A drone battery has a case of cells below and a head above; this part divides and seals them. Datum: the centre of the case's rim, which is 280 × 106 mm.

The head's skirt round it measures 303 × 107 inside, plus a hood 91 wide that reaches y -93.5. End niches take the room beyond x ±141.3 within y ±20.7. Under the hood, past y -53, is open air.

It carries a plug (nose 56 × 12 downward at y -83, screws at x ±38.5, seat 12 up), a circuit board (screws at ±88, -27, seat 21 up) and a 150 × 34 switch at y 25. Passing through: switch pillars, 12 across, at (±14, -2); leads at (-14, -26); connectors near x ±106, y -16 to 8; hangers of 14.3 × 2.8 at x ±124.5. The cells' board, 228 × 99, lies 5.9 below and must be held down. The head must breathe but stay dry. Flame-retardant; 4,000 a year.

The deck is a 2.5 mm plate in flame-retardant PC-ABS, bedded in sealant on the case's rim. It follows the head's skirt with 0.15 mm of play, so it also centres the head, and it's notched round the end niches.

Four posts, 7 mm across, rise to the seats of the plug and the circuit board, with 2.5 mm pilot holes for tapping screws. The switch lies on the plate itself. Under the plate, four ribs of 8 × 2 mm reach down 5.9 mm near the corners of the cells' board and hold it.

One opening, 48 × 39 mm, passes both pillars and the leads, so the leads needn't be threaded through small holes. Slots at x ±106 leave the connectors within reach from above. A 5 mm hole for a breather membrane is at (-36, -61), under the hood, where it meets outside air but no falling rain.

Posts, ribs and openings all draw vertically, so a plain two-part mould makes it.

The part in build123d (millimetres):

```python
"""Battery deck. z counts from the battery's bottom, so the case's rim, the brief's datum, lies at z = 224."""

from functools import cache
from build123d import *

DRAFT, PILOT_DRAFT = 1, 0.5  # degrees, on castings and mouldings, and in the holes for tapping screws
WALL = 2.5  # of moulded covers
BOARD_T = 1.6
BATTERY_W = 316
BATTERY_D = 152
CASE_SCREW_X = 124.5
HANGER_W = 14
HANGER_T = 2.6
HEAD_W = 308
HEAD_D = 112
HEAD_RIM = 224
HOOD_W = 96
NICHE_X = 143
NICHE_W = 38
CELL = (228, 204, 6.4)
CELL_Z = 110.5
CRADLE_HOOK = 18
CELL_TOP = CELL_Z + CELL[1] / 2
TAB_BOARD = (228, 99)
TAB_BOARD_Z = CELL_TOP + 4
LEAD_WAY = (-14, -26)
TAB_PORTS = {"even cells": (-106, 8), "odd cells": (106, 0), "supply": (-106, -16)}
TERMINAL_Y = -2
DECK_TOP = HEAD_RIM + WALL
DECK_PLAY = 0.15
BREATHER_AT = (-36, -61)
BREATHER_D = 5
PLUG_Y = 83
PLUG_Z = 236
PLUG_NOSE = (56, 12)
PLUG_SCREW_X = 38.5
BMS_Y = -27
BMS_Z = 245
BMS_SCREWS = [(-88, 0), (88, 0)]
CUT = Mode.SUBTRACT


def outline(points, radius=0):
    with BuildSketch() as shape:
        with BuildLine():
            Polyline(*points, close=True)
        make_face()
        if radius:
            fillet(shape.vertices(), radius)
    return shape.sketch


def oblong(x0, y0, x1, y1, radius=0):
    return outline([(x0, y0), (x1, y0), (x1, y1), (x0, y1)], radius)


def plate(width, height, radius=0):
    return oblong(-width / 2, -height / 2, width / 2, height / 2, radius)


def discs(d, *centres):
    with BuildSketch() as shape:
        with Locations(*centres or [(0, 0)]):
            Circle(d / 2)
    return shape.sketch


def prism(sketch, z0, z1, draft=0, on=Plane.XY, mode=Mode.ADD):
    """Extrudes a sketch from z0 to z1 above a plane, up or down, narrowing by the draft angle."""
    solids = []
    for face in sketch.faces():
        solid = Solid.extrude(face, (0, 0, z1 - z0))
        if draft:
            sides = [side for side in solid.faces() if abs(side.normal_at().Z) < 0.5]
            solid = solid.draft(sides, Plane((0, 0, 0), z_dir=(0, 0, z1 - z0)), draft)
        solids.append(on.location * Pos(0, 0, z0) * solid)
    add(solids, mode=mode)


DECK_POSTS = [*(((x, -PLUG_Y), PLUG_Z) for x in (-PLUG_SCREW_X, PLUG_SCREW_X)), *(((x, BMS_Y + y), BMS_Z) for x, y in BMS_SCREWS)]


@cache
def make_battery_deck():
    """Lies in sealant on the case's rim and in the head's skirt."""
    inset, hood_y = WALL + DECK_PLAY, HEAD_D / 2 - BATTERY_D
    with BuildPart() as deck:
        with BuildSketch(mode=Mode.PRIVATE) as plan:
            add(plate(HEAD_W - 2 * inset, HEAD_D - 2 * inset, 7 - inset))
            add(oblong(inset - HOOD_W / 2, hood_y + inset, HOOD_W / 2 - inset, 0, 7 - inset))
            for way in (1, -1):
                add(oblong(way * (NICHE_X - 2), -NICHE_W / 2 - 2, way * BATTERY_W, NICHE_W / 2 + 2, 2.5), mode=CUT)
        prism(plan.sketch, HEAD_RIM, DECK_TOP, DRAFT)
        ways = [oblong(-24, LEAD_WAY[1] - 7, 24, TERMINAL_Y + 8, 3), Pos(0, -PLUG_Y) * plate(PLUG_NOSE[0] + 0.4, PLUG_NOSE[1] + 0.4, 2), discs(BREATHER_D, BREATHER_AT)]
        for way in (1, -1):
            ways += [Pos(way * TAB_PORTS["odd cells"][0], 0) * plate(15, 52, 3), Pos(way * CASE_SCREW_X, 0) * plate(HANGER_W + 1.2, HANGER_T + 0.9)]
        for way in ways:
            prism(way, DECK_TOP, HEAD_RIM, DRAFT, mode=CUT)
        for place, z in DECK_POSTS:
            prism(discs(7, place), DECK_TOP, z, DRAFT)
            prism(discs(2.5, place), z, max(z - 15, DECK_TOP), PILOT_DRAFT, mode=CUT)
        with GridLocations(TAB_BOARD[0] - CRADLE_HOOK, TAB_BOARD[1] - 20, 2, 2):  # hold the tab board down
            prism(plate(8, 2), HEAD_RIM, TAB_BOARD_Z + BOARD_T, DRAFT)
    return deck.part


result = make_battery_deck()
```
